One bar of a scissor lattice in a hand tool. The lattice carries a 400 N push and folds flat for storage.

- Three pivots in line: datum at one end, then 82.5 and 165 mm. The pins have 7 mm shoulders.
- Three bars stack on each crossing pin, whose shoulder is 10.9 mm long; all must turn freely.
- Parallel bars lie in the same layer. Folded, they should stop against each other at no less than 80 degrees to the tool's axis.
- Load: up to 0.8 kN across the bar at an end pivot, held at the middle one.
- Folded width over the lattice: 200 mm at most.
- Occasional oil, damp, filings.
- 270,000 a year.

The middle hole is the critical place: 800 N at 82.5 mm gives 66 Nm, just where the bar is pierced. With a width of 15 mm, a thickness of 3.5 mm and a 7.2 mm hole the section modulus is 117 mm³, so the stress is 565 MPa. Mild steel would bend. I choose 42CrMo4 strip, blanked, hardened to 44 HRC, tumbled and blackened.

More width would lower the stress but make the bars touch sooner. At 15 mm, parallel bars meet edge to edge at 84.8 degrees, so the bars themselves are the stop.

Three thicknesses make 10.5 mm on a 10.9 mm shoulder, which leaves 0.4 mm for free turning. The ends are rounded to 8 mm about the outer holes, so the folded lattice is 180 mm wide. The bar is symmetrical and can go in either way round.

CAD program (CadQuery, mm):

```python
"""Long link."""

import cadquery as cq

SHOULDER_D, PLAY = 7, 0.1  # the pins' shoulder, and the play all round it; the pivots are greased
PIVOT_HOLE = SHOULDER_D + 2 * PLAY
LINK_L = 165
LINK_W = 15
LINK_T = 3.5
LINK_END_R = 8
LINK_CORNER_R = 2
length = LINK_L
holes = (0, LINK_L / 2, LINK_L)

flat = (
    cq.Workplane("XY", origin=(length / 2, 0, 0))
    .rect(2 * length, LINK_W)
    .extrude(LINK_T)
)

bar = (
    cq.Workplane("XY", origin=(length / 2, 0, 0))
    .slot2D(length + 2 * LINK_END_R, 2 * LINK_END_R)
    .extrude(LINK_T)
    .intersect(flat)
    .edges("|Z")
    .fillet(LINK_CORNER_R)
    .faces(">Z")
    .workplane(origin=(0, 0, 0))
    .pushPoints([(x, 0) for x in holes])
    .hole(PIVOT_HOLE)
)

result = bar
```
